Design the end segment of a puppet hand's middle finger, where the pull cord and the return elastic both end and must stay reachable for renewal. Taking its only pin (3 × 14 mm spring pin) as datum, it folds 0 to 45° forward on a 7.6 mm tongue with a 3 mm eye radius, a 4.4 mm drum radius, a level back shoulder and a front leaning back 22°, in a cup of 9.74 mm radius; a separate cap closes it on a plane that crosses the axis 10.7 mm up and faces 35° toward the palm, needs a 16.4 mm bore there, and has a 3.5 mm wide snap leg at the back that catches under an edge 8.9 mm up. Seen from the fingertip's end, the cap with its plane and leg is turned 3° counter-clockwise about the axis from square to the pin. The 0.6 mm cord arrives 6 mm in front of the pin and pulls its 2.2 mm stopper knot with up to 32 N, the 1.5 mm elastic arrives 5.3 mm behind with 2.7 N, a knock of 10 N can hit the end, and the yearly need is 50.

The cord's knot is the hard part. It needs a whole, flat seat, yet the ball must be slit in front so that it can fold over the cord. So the knot moves away from the slit. The cord runs up over a rounded saddle, 4.9 mm high, and back through a 2 mm thick bridge that joins the cheeks above the tongue. The knot lies on the bridge's back. Round a hole drilled to 1 mm it bears on about 3 mm², so 32 N gives 11 MPa. The hole rises 6° toward the front, which lets the drill pass over the bevelled rim.

The elastic's knot sits on the middle web, 2 mm above the pin, also within reach of the open end.

The rest is a PA12 shell with 1 mm walls, powder printed on its side and drilled in one jig. Its ball has a radius of 9.24 mm, 0.5 mm inside the cup. A 4.1 mm wide window through the back wall gives the cap's leg its edge and lets a thin tool push the leg free.

CAD program (build123d, mm):

```python
"""Middle tip."""

import math
from collections import namedtuple
from build123d import *

CUFF_D = 90
TOP_D = 88
FLARE_H = 30
STEP_H = 91  # top of the tube, on each side of the front lip
FRONT_LIP_H = 103
Digit = namedtuple("Digit", "name root splay roll root_d tip_d lips tip bevel")
KNUCKLE_Y = 17  # the three upper fingers stand behind the rim
THUMB_Y, LITTLE_Y = -8, -7  # these two stand in front of the rim
THUMB = Digit("thumb", (-48, THUMB_Y, 88), -38, 75, 15.5, 20, (-5, 12.5, 27.5), 37.5, None)
MIDDLE = Digit("middle", (13, KNUCKLE_Y, 124.5), 2, -3, 15, 18.5, (-2.5, 12.5, 30, 51), 68.5, 35)
LITTLE = Digit("little", (44.5, LITTLE_Y, 81), 42, -14, 19.5, 24, (1, 18.5, 35.5, 52.5), 69, 39)
FOLD = 45  # range of every hinge
WALL = 1  # segments are hollow
BALL_RATIO = 1.05  # ball to digit, so that the seam stays narrow
GAP = 0.5  # ball to cup
LIP_T = 0.8
TONGUE_W = 7.6  # along the pin; it reaches back to the digit's skin
TONGUE_LEAN = 22  # of its front face, toward the back
EYE_R = 3  # the tongue round the pin
DRUM_R = 4.4  # behind the eye; the elastic bends over it
HEAD_PLAY = 0.4  # over eye and drum
SIDE_PLAY = 0.25  # tongue to each cheek
WEB_T = 3.6  # carries both ways
RIB_T = 1.6  # across the web, from the cheeks to the cup's floor
HOLLOW_END = 3.5  # walls below the lip; the hollow ends blunt, so that its powder comes out
BOSS_D = 5.6  # cheeks round the pin
PIN_D = 3
PIN_STOP = 6.6  # from the digit's middle to the flat floor of the pin's blind hole, on which the pin is pressed home
PIN_BORE_D = 3.3  # drilled through the tongue, in which the pin runs
LEAD_IN = 0.3
CROWN = DRUM_R - EYE_R  # the cuff's tongues take a whole digit's leverage across the layers, so their eyes rise this much higher, to the drum's top
STOP_BLOCK_Y, STOP_BLOCK_H = 1.5, 2  # a root's ball is solid from this far in front of its pin and up to this height: folded, it lands there on the tongue
ROOT_FILLET = 1  # on each flank of the cuff's tongues
RUN_OUT = 0.15  # a radius ends this far past the face that it blends into
SKIRT_L = 17  # below the little finger's root pin, where its skirt is cut off blunt
SKIRT_GAP = 0.7  # to the cuff
CAP_T = 1
SPIGOT_T = 0.8
LEG_W, LEG_L, LEG_GAP = 3.5, 7, 0.6  # snap leg at the back of a finger's cap; a pin through the tip's window frees it
BARB_L = 1.3
NAIL_TILT, NAIL_OFFSET, NAIL_SEAT_D = 45, 7.5, 10.5  # the thumb's cap is on its back
NAIL_COLLAR = 2
CORD_D = 0.6  # braided polyethylene
CORD_ARM = 6  # from each hinge line
WAY_D = 2  # two straight, drilled ways run up each digit: the cord's in front of the pins, the elastic's behind
SLIT_W = 1  # in the front of each ball: it passes over the cord as the joint folds, so that the way can be straight and drilled
SLIT_R = 4  # the cord bends over this at the slit's top
KNOT_Z = 2  # in a tip, the seat of the elastic's upper knot above the pin
KNOT_BORE = 0.9
KNOT_SEAT_T = 2
BRIDGE_R = 7  # in a fingertip, an arch from cheek to cheek over the tongue; the knot lies against its back
SADDLE_H, SADDLE_R = 4.9, 4.3  # leads a finger's cord from the slit up to the bridge, and keeps its arm as the tip folds
KNOT_TILT = 6  # the bridge's hole rises toward the front, so that its drill passes over the tip's rim
THUMB_KNOT_Z = 6.5  # the thumb's dome has room for the knot's seat straight above the slit
FAR = 60  # length of cutters that run out into the air
WAY_Y = CORD_ARM + CORD_D / 2 - WAY_D / 2  # the cord lies on the front of its way
KNOT_Y = CORD_ARM + CORD_D / 2 - KNOT_BORE / 2
SADDLE_Y = CORD_ARM - CORD_D / 2
BRIDGE_HOLE_Z = SADDLE_H + CORD_D / 2
CORNER_Z = CORD_ARM * math.tan(math.radians(FOLD / 2))  # where the cord bends in a folded joint, above the pin
FOOT = (Align.CENTER, Align.CENTER, Align.MIN)
HEAD = (Align.CENTER, Align.CENTER, Align.MAX)
Joint = namedtuple("Joint", "pivot rise ball cup cheek")


def toward(angle, length=1):
    """A step in a side profile: 0 is down the digit, 90 toward its back."""
    return Vector(math.sin(math.radians(angle)), -math.cos(math.radians(angle))) * length


def radius(digit, station):
    return (digit.root_d + (digit.tip_d - digit.root_d) * station / digit.tip) / 2


def is_tip(digit, k):
    return k == len(digit.lips) - 1


def joint(digit, k):
    """Pin's place along the digit and above the lip, radii of ball and cup, and half the width over the cheeks."""
    lip = digit.lips[k]
    ball = BALL_RATIO * radius(digit, lip)
    rise = math.sqrt((ball + GAP) ** 2 - (radius(digit, lip) - LIP_T) ** 2)
    return Joint(lip + rise, rise, ball, ball + GAP, radius(digit, lip + rise))


def span(digit, k):
    """Pin to pin, or pin to tip."""
    return (digit.tip if is_tip(digit, k) else joint(digit, k + 1).pivot) - joint(digit, k).pivot


def place(digit, k):
    return Pos(digit.root) * Rot(0, digit.splay, 0) * Pos(0, 0, joint(digit, k).pivot) * Rot(0, 0, digit.roll)


def upright(digit):
    """Undoes the roll: bevels, caps and the thumb's patch face the way that the palm does."""
    return Rot(0, 0, -digit.roll)


def pin_line(digit, k):
    """Z along a pin, toward the side from which it is pressed in: the flank that is turned to the back of the hand."""
    blocked = k == 0 and digit != THUMB  # a neighbour or the arch bars that side of a finger's root, so its hole opens on the outer flank
    return Rot(0, math.copysign(90, -digit.roll if blocked else digit.roll), 0)


def shank(digit, k, low, high, extra=0):
    """The digit's cone, between two heights above a pin."""
    pivot = joint(digit, k).pivot
    with BuildPart() as cone:
        with Locations((0, 0, low)):
            Cone(radius(digit, pivot + low) + extra, radius(digit, pivot + high) + extra, high - low, align=FOOT)
    return cone.part


def ball_end(hinge, inset):
    """Trims a segment's foot to its ball."""
    with BuildPart() as keep:
        Sphere(hinge.ball - inset)
        Box(FAR, FAR, FAR, align=FOOT)
    return keep.part


def blank(digit, k, inset=0):
    """A segment's outer form, or with an inset its hollow: ball, cone, and cup or tip."""
    lower, length = joint(digit, k), span(digit, k)
    if not is_tip(digit, k):
        top = length - joint(digit, k + 1).rise - HOLLOW_END * inset
    else:
        top = length if digit == THUMB else length + digit.tip_d
    with BuildPart() as body:
        with BuildSketch(Plane.XZ):
            Polygon((0, -lower.cup), (radius(digit, lower.pivot - lower.cup) - inset, -lower.cup),
                    (radius(digit, lower.pivot + top) - inset, top), (0, top), align=None)
            if not is_tip(digit, k):
                with Locations((0, length)):
                    Circle(joint(digit, k + 1).cup + inset, mode=Mode.SUBTRACT)
            elif digit == THUMB:
                with BuildLine():
                    dome = CenterArc((0, length), digit.tip_d / 2 - inset, 0, 90)
                    Polyline(dome @ 1, (0, length), dome @ 0)
                make_face()
        revolve(axis=Axis.Z)
        add(ball_end(lower, inset), mode=Mode.INTERSECT)
    return body.part


def oblique_blank():
    """The little finger's root: its cone runs on past the ball as a skirt, coped to the cuff all through its fold."""
    lower, upper, length = joint(LITTLE, 0), joint(LITTLE, 1), span(LITTLE, 0)
    with BuildPart() as cope:
        for angle in (0, FOLD / 2, FOLD):
            add((place(LITTLE, 0) * Rot(angle, 0, 0)).inverse() * cuff_cone(FLARE_H, FRONT_LIP_H, SKIRT_GAP))
        Sphere(lower.ball, mode=Mode.SUBTRACT)
        split(bisect_by=Plane.XY, keep=Keep.BOTTOM)
    with BuildPart() as body:
        add(shank(LITTLE, 0, -SKIRT_L, length - upper.rise))
        add(cope.part, mode=Mode.SUBTRACT)
        with Locations((0, 0, length)):
            Sphere(upper.cup, mode=Mode.SUBTRACT)
    return body.part


def blade(lean, width, play=0, crown=0):
    """The tongue's side outline, or the slot in which it swings: a leaning front face, the eye, the drum, and behind them a level shoulder."""
    front = toward(lean - 90, EYE_R)
    toe = front + toward(lean, FAR / 2)
    with BuildPart() as prism:
        with BuildSketch(Plane.YZ):
            Circle(DRUM_R + play)
            Rectangle(FAR, EYE_R + crown + play, align=(Align.MIN, Align.MIN), mode=Mode.INTERSECT)
            Circle(EYE_R + play)
            if crown:
                with Locations((0, crown / 2)):
                    SlotCenterToCenter(crown, 2 * (EYE_R + play), rotation=90)
            Polygon((0, 0), front, toe, (FAR / 2, toe.Y), (FAR / 2, 0), align=None)
        extrude(amount=width / 2, both=True)
    return prism.part


def root_fillets(hinge, lean, play=0):
    """Between the flanks of a root's tongue and its cup; with play, the rounding of the cheeks that clears them."""
    aside = TONGUE_W / 2 + ROOT_FILLET
    centre = Vector(aside, math.sqrt((hinge.cup + RUN_OUT - ROOT_FILLET) ** 2 - aside**2))
    rim = centre.normalized() * (hinge.cup + GAP)
    with BuildPart() as fillets:
        with BuildSketch(Plane.XZ):
            Polygon((0, centre.Y), centre, (rim.X + play, rim.Y), (rim.X + play, FAR), (0, FAR), align=None)
            with Locations(centre):
                Circle(ROOT_FILLET - play, mode=Mode.SUBTRACT)
            mirror(about=Plane.YZ)
        revolve(axis=Axis.X)
        add(blade(lean, FAR), mode=Mode.INTERSECT)
        if not play:
            split(bisect_by=Plane.XY.offset(-hinge.rise), keep=Keep.BOTTOM)
    return fillets.part


def tongue(digit, k, depth):
    """Fills the back of a cup and runs on the pin. Its shoulder is the open joint's stop, and its front face the folded joint's."""
    with BuildPart() as body:
        add(blade(TONGUE_LEAN, TONGUE_W, crown=CROWN if k == 0 else 0))
        Cylinder(PIN_BORE_D / 2, FAR, rotation=(0, 90, 0), mode=Mode.SUBTRACT)
        chamfer(body.edges().filter_by(GeomType.CIRCLE).filter_by(lambda edge: edge.radius < EYE_R - LEAD_IN), LEAD_IN)
        if k == 0:
            add(root_fillets(joint(digit, k), TONGUE_LEAN))
        add(shank(digit, k, -depth, DRUM_R + GAP), mode=Mode.INTERSECT)
    return body.part


def saddle():
    """Side outline of what a finger's cord runs over in its tip."""
    with BuildSketch() as outline:
        with Locations((0, SADDLE_H)):
            Rectangle(SADDLE_Y, SADDLE_H + CORD_ARM, align=(Align.MAX, Align.MAX))
        fillet(outline.vertices().sort_by_distance((-SADDLE_Y, SADDLE_H))[0], SADDLE_R)
    return outline.sketch


def knot_seat(digit):
    """In a tip, what takes the cord's pull, clear of the slit: the thumb's raised web, or a finger's bridge with the saddle in front of it."""
    with BuildPart() as seat:
        if digit == THUMB:
            with Locations((0, -EYE_R, 0)):
                Box(WEB_T, FAR, THUMB_KNOT_Z, align=(Align.CENTER, Align.MAX, Align.MIN))
        else:
            Cylinder(BRIDGE_R, KNOT_SEAT_T, rotation=(90, 0, 0))
            split(bisect_by=Plane.XY, keep=Keep.TOP)
            extrude(Plane.YZ * saddle(), amount=WEB_T / 2, both=True)
    return seat.part


def knot_place(digit):
    """Where a cord enters the hole of its knot's seat, with Z along the hole."""
    if digit == THUMB:
        return Pos(0, -KNOT_Y, THUMB_KNOT_Z - KNOT_SEAT_T)
    return Pos(0, -KNOT_SEAT_T / 2, BRIDGE_HOLE_Z) * Rot(-90 - KNOT_TILT, 0, 0)


def fork(digit, k):
    """What is cut from a ball: the slot in which the tongue swings, the cord's slit, and the pin's blind hole with its lead-in."""
    hinge, seat = joint(digit, k), PIN_D / 2
    corner, top = Vector(-CORD_ARM - CORD_D / 6, CORNER_Z + CORD_D / 2), CORNER_Z + SLIT_R / 2
    with BuildPart() as hole:
        with BuildSketch(Plane.XZ):
            Polygon((0, -PIN_STOP), (seat, -PIN_STOP), (seat, hinge.cheek - LEAD_IN), (seat + 2 * LEAD_IN, hinge.cheek + LEAD_IN), (0, hinge.cheek + LEAD_IN), align=None)
        revolve(axis=Axis.Z)
    with BuildPart() as cutter:
        add(blade(TONGUE_LEAN - FOLD, TONGUE_W + 2 * SIDE_PLAY, HEAD_PLAY, crown=CROWN if k == 0 else 0))
        if k == 0:
            add(root_fillets(hinge, TONGUE_LEAN - FOLD, SIDE_PLAY))
        with BuildSketch(Plane.YZ) as slit:
            Polygon((-WAY_Y, top), (corner.X, top), corner, corner + toward(-FOLD, FAR / 2), (-WAY_Y, -FAR / 2), align=None)
            fillet(slit.vertices().sort_by_distance(corner)[0], SLIT_R)
            if is_tip(digit, k) and digit != THUMB:  # opens wide in front of the saddle, so that the cord passes free
                with Locations((-SADDLE_Y, 0)):
                    Rectangle(WAY_D, top, align=(Align.MAX, Align.MIN))
                add(saddle(), mode=Mode.SUBTRACT)
        extrude(amount=SLIT_W / 2, both=True)
        add(pin_line(digit, k) * hole.part)
    return cutter.part


def straight_way(y, low, high, diameter=WAY_D):
    with BuildPart() as passage:
        with Locations((0, y, low)):
            Cylinder(diameter / 2, high - low, align=FOOT)
    return passage.part


def cuff_radius(z):
    """Outside of the tube, above its flare."""
    return (CUFF_D + (TOP_D - CUFF_D) * (z - FLARE_H) / (STEP_H - FLARE_H)) / 2


def cuff_cone(low, high, extra=0):
    with BuildPart() as cone:
        with Locations((0, 0, low)):
            Cone(cuff_radius(low) + extra, cuff_radius(high) + extra, high - low, align=FOOT, rotation=(0, 0, 90))
    return cone.part


def tip_plane(digit):
    """The face on which a cap lies, in the tip segment."""
    end = Pos(0, 0, span(digit, len(digit.lips) - 1)) * upright(digit)
    if digit == THUMB:
        return Plane(end * Rot(-NAIL_TILT, 0, 0)).offset(NAIL_OFFSET)
    return Plane(end * Rot(digit.bevel, 0, 0)).offset(-CAP_T)


def catch_height(digit):
    """Above a finger's last pin: the edge of the window under which its cap's barb catches."""
    bevel = math.radians(digit.bevel)
    return span(digit, len(digit.lips) - 1) - CAP_T / math.cos(bevel) + (digit.tip_d / 2 - WALL - SPIGOT_T) * math.tan(bevel) - LEG_L


digit = MIDDLE
k = 3

lower, length, tip = joint(digit, k), span(digit, k), is_tip(digit, k)
with BuildPart() as hollow:
    add(blank(digit, k, WALL))
    Cylinder(BOSS_D / 2, FAR, rotation=(0, 90, 0), mode=Mode.SUBTRACT)
    with Locations((0, 0, KNOT_Z if tip else length)):
        Box(WEB_T, FAR, FAR, align=HEAD, mode=Mode.SUBTRACT)
    if not tip:
        Box(FAR, RIB_T, FAR, align=FOOT, mode=Mode.SUBTRACT)
    else:
        add(knot_seat(digit), mode=Mode.SUBTRACT)
    if k == 0:
        with Locations((0, -STOP_BLOCK_Y, STOP_BLOCK_H)):
            Box(FAR, FAR, FAR, align=(Align.CENTER, Align.MAX, Align.MAX), mode=Mode.SUBTRACT)
    if tip and digit == THUMB:  # leaves a collar for the cap's barbs
        split(bisect_by=tip_plane(digit).offset(-NAIL_COLLAR), keep=Keep.BOTTOM)
with BuildPart() as link:
    add(oblique_blank() if (digit, k) == (LITTLE, 0) else blank(digit, k))
    add(hollow.part, mode=Mode.SUBTRACT)
    add(fork(digit, k), mode=Mode.SUBTRACT)
    if not tip:
        with Locations((0, 0, length)):
            add(tongue(digit, k + 1, joint(digit, k + 1).cup + GAP))
        for y in (-WAY_Y, WAY_Y):
            add(straight_way(y, -lower.cup, length + EYE_R), mode=Mode.SUBTRACT)
    else:
        split(bisect_by=tip_plane(digit), keep=Keep.BOTTOM)
        add(knot_place(digit) * straight_way(0, -KNOT_SEAT_T, KNOT_SEAT_T + GAP, KNOT_BORE), mode=Mode.SUBTRACT)
        add(straight_way(WAY_Y, -lower.cup, KNOT_Z), mode=Mode.SUBTRACT)
        if digit == THUMB:
            with Locations(tip_plane(digit)):
                Cylinder(NAIL_SEAT_D / 2, NAIL_COLLAR + GAP, align=HEAD, mode=Mode.SUBTRACT)
        else:
            with Locations(upright(digit) * Pos(0, WAY_Y + WAY_D / 2, catch_height(digit))):  # the barb's window
                Box(LEG_W + LEG_GAP, FAR, BARB_L + GAP, align=(Align.CENTER, Align.MIN, Align.MAX), mode=Mode.SUBTRACT)

result = link.part
```
